The rotor shaft of a servo motor turns at up to 7,000 rpm with 2.8 N m peak and 200 N of side load, applied 10 mm ahead of the plane that serves as datum. Ahead of it a customer's hub takes a 9 × 20 mm end with a 3 × 3 mm key and an M3 end screw; behind it come a 12 mm shaft seal from 0.8 to 5.8 mm with lips at 1.9 and 4.5 mm, a 12 × 8 mm bearing from 7 mm, held both ways, a 16 mm bore ring 3 mm thick at each end of the magnets, magnet rings of 20.2 mm bore from 23 to 87.4 mm on 0.1 mm of adhesive, and an 8 × 7 mm bearing from 105 mm. A spacer follows to 116 mm, then an encoder hub of 6 mm bore to 138 mm, keyed by a 0.5 mm flat in line with the key, and a 7 mm high M6 nut; 5,000 shafts are needed a year.

A separate magnet sleeve would add a fit and its runout, so the 20 mm magnet core is turned in one with the shaft. C45 carries the magnets' flux and is strong enough. On the 7.2 mm circle left under the keyway, torque gives 38 MPa in shear and the side load 35 MPa in bending at the keyway's end, about 75 MPa combined.

The seal track is 11.9 ± 0.01 mm. The 12 mm bearing has to pass over it, and with 0.04 mm a side it does not scratch the ground surface. An 11.8 mm track would give the bearing 0.1 mm a side, but a 12 mm seal asks for a shaft to h11, 11.89 mm at the least, so that track would be 0.09 mm too small for the lips. At 7,000 rpm the lips rub at 4.4 m/s, and untreated C45 is too soft for that: they would groove it. So the track is induction-hardened to 55 HRC before it is ground, and the grinding also takes off what the hardening distorts.

Both bearing seats are 0.006 mm over nominal for a press fit and end in undercuts, so the grinding wheel can reach the shoulders. A 14.4 mm collar and a circlip groove hold the front bearing both ways; an 11 mm collar stops the rear one.

Keyway and encoder flat are milled in one clamping, because their alignment sets the motor's commutation. Centres at both ends serve the grinding.

The model, in CadQuery:

```python
"""Shaft. Shaft and magnet core in one. Origin: the shoulder, in the plane of the mounting face."""

import math
import cadquery as cq

LEAD_IN = 0.4
TAP_DRILL = {2.5: 2.05, 3: 2.5}
PITCH = {2.5: 0.45, 3: 0.5}
DRILL_POINT = 140
FRONT_BEARING, FRONT_BEARING_AT = (12, 28, 8, 17.1), 7  # 6001
REAR_BEARING, REAR_BEARING_AT = (8, 22, 7, 12.5), 105  # 608
SHAFT_GROOVE_D = 11.5
SHAFT_GROOVE_W = 1.1
SHEETS = 184
SHEET_T = 0.35
STACK_AT = 23
STACK_L = SHEETS * SHEET_T
STACK_END = STACK_AT + STACK_L
SHAFT_D, SHAFT_OUT, END_THREAD_L = 9, 20, 9  # IEC 60072 shaft end 9 x 20, centre hole M3
KEYWAY_W = 3
KEYWAY_L = 16.5
KEYWAY_DEPTH = 1.8
JOURNAL_FIT, HUB_PLAY, UNDERCUT_W, UNDERCUT_DEPTH = 0.006, 0.02, 1.1, 0.2  # bearing seats k5
TRACK_D, TRACK_LEAD_IN, CLIP_LAND = 11.9, (0.6, 1.3), 0.8  # the seal's track, +/- 0.01, hardened to 55 HRC, then plunge-ground: the bearing passes over it without touching
FRONT_COLLAR_D, CORE_D, REAR_COLLAR_D = 14.4, 20, 11
RING_BORE = 16
RING_T = 3
RING_PLAY = 0.04
HUB_BORE = 6
SHAFT_END = 146
FLAT_AT, FLAT_DEPTH = 130, 0.5  # in line with the keyway: it keys the encoder's hub
FRONT_CENTRE_D, REAR_CENTRE_D = 4.4, 2.4
SPACER_AT = REAR_BEARING_AT + REAR_BEARING[2]


def slope(angle):
    return math.tan(math.radians(angle))


def section(points):
    """The half section (r, z) of a round piece."""
    return cq.Workplane("XZ").polyline(points).close()


def blind_depth(size, thread_l):
    """The full diameter of a tap drill runs 1.6 pitches past the thread."""
    return round(thread_l + 1.6 * PITCH[size], 1)


def tapped(size, thread_l):
    """A blind tapped hole from z = 0 down."""
    r, depth = TAP_DRILL[size] / 2, blind_depth(size, thread_l)
    return section([(0, 0), (size / 2, 0), (size / 2, -thread_l), (r, -thread_l), (r, -depth), (0, -depth - r / slope(DRILL_POINT / 2))]).revolve()


def shaft_steps():
    """(diameter, from, to) along the shaft."""
    front_seat, rear_seat = FRONT_BEARING_AT + FRONT_BEARING[2], SPACER_AT - LEAD_IN
    ends = [(SHAFT_D, 0), (TRACK_D, FRONT_BEARING_AT - SHAFT_GROOVE_W - CLIP_LAND), (FRONT_BEARING[0] + JOURNAL_FIT, front_seat), (FRONT_COLLAR_D, STACK_AT - RING_T - LEAD_IN),
            (RING_BORE - RING_PLAY, STACK_AT), (CORE_D, STACK_END), (RING_BORE - RING_PLAY, STACK_END + RING_T + LEAD_IN), (REAR_COLLAR_D, REAR_BEARING_AT),
            (REAR_BEARING[0] + JOURNAL_FIT, rear_seat), (HUB_BORE - HUB_PLAY, SHAFT_END)]
    return [(d, start, end) for (d, end), start in zip(ends, [-SHAFT_OUT] + [end for _, end in ends])]


def shaft_line():
    """(r, z) along the shaft, with a lead-in on each step that a ring is pushed over; the shoulders that take thrust keep their full faces."""
    steps, line, square = shaft_steps(), [], (FRONT_COLLAR_D, REAR_COLLAR_D)
    for k, (d, start, end) in enumerate(steps):
        before, after = steps[k - 1][0] if k else 0, steps[k + 1][0] if k + 1 < len(steps) else 0
        r, (drop, run) = d / 2, TRACK_LEAD_IN if d == TRACK_D else (LEAD_IN, LEAD_IN)
        if d - before > 1 and d not in square:
            line += [(r - drop, start), (r, start + run)]
        else:
            line += [(r, start + LEAD_IN * (before == TRACK_D))]
        line += [(r, end - LEAD_IN), (r - LEAD_IN, end)] if d - after > 1 and d not in square else [(r, end)]
    return line


SHAFT_GROOVES = [(SHAFT_GROOVE_D, FRONT_BEARING_AT - SHAFT_GROOVE_W),
                 (FRONT_BEARING[0] - 2 * UNDERCUT_DEPTH, FRONT_BEARING_AT + FRONT_BEARING[2] - UNDERCUT_W),
                 (REAR_BEARING[0] - 2 * UNDERCUT_DEPTH, REAR_BEARING_AT)]

p = section([(0, -SHAFT_OUT), *shaft_line(), (0, SHAFT_END)]).revolve()
for d, z in SHAFT_GROOVES:
    p = p.cut(section([(d / 2, z), (d / 2 + 1, z), (d / 2 + 1, z + UNDERCUT_W), (d / 2, z + UNDERCUT_W)]).revolve())
p = p.cut(tapped(3, END_THREAD_L).rotate((0, 0, 0), (1, 0, 0), 180).translate((0, 0, -SHAFT_OUT)))
for d, z, way in ((FRONT_CENTRE_D, -SHAFT_OUT, 1), (REAR_CENTRE_D, SHAFT_END, -1)):
    p = p.cut(section([(0, z), (d / 2, z), (0, z + way * d / 2 / slope(30))]).revolve())
keyway = (
    cq.Workplane("YZ")
    .workplane(offset=SHAFT_D / 2 - KEYWAY_DEPTH)
    .center(0, -SHAFT_OUT)
    .slot2D(2 * KEYWAY_L, KEYWAY_W, 90)
    .extrude(2 * KEYWAY_DEPTH)
)
flat = (
    cq.Workplane("XY")
    .box(HUB_BORE, HUB_BORE, SHAFT_END - FLAT_AT, centered=(False, True, False))
    .translate((HUB_BORE / 2 - FLAT_DEPTH - HUB_PLAY, 0, FLAT_AT))
)

result = p.cut(keyway).cut(flat)
```
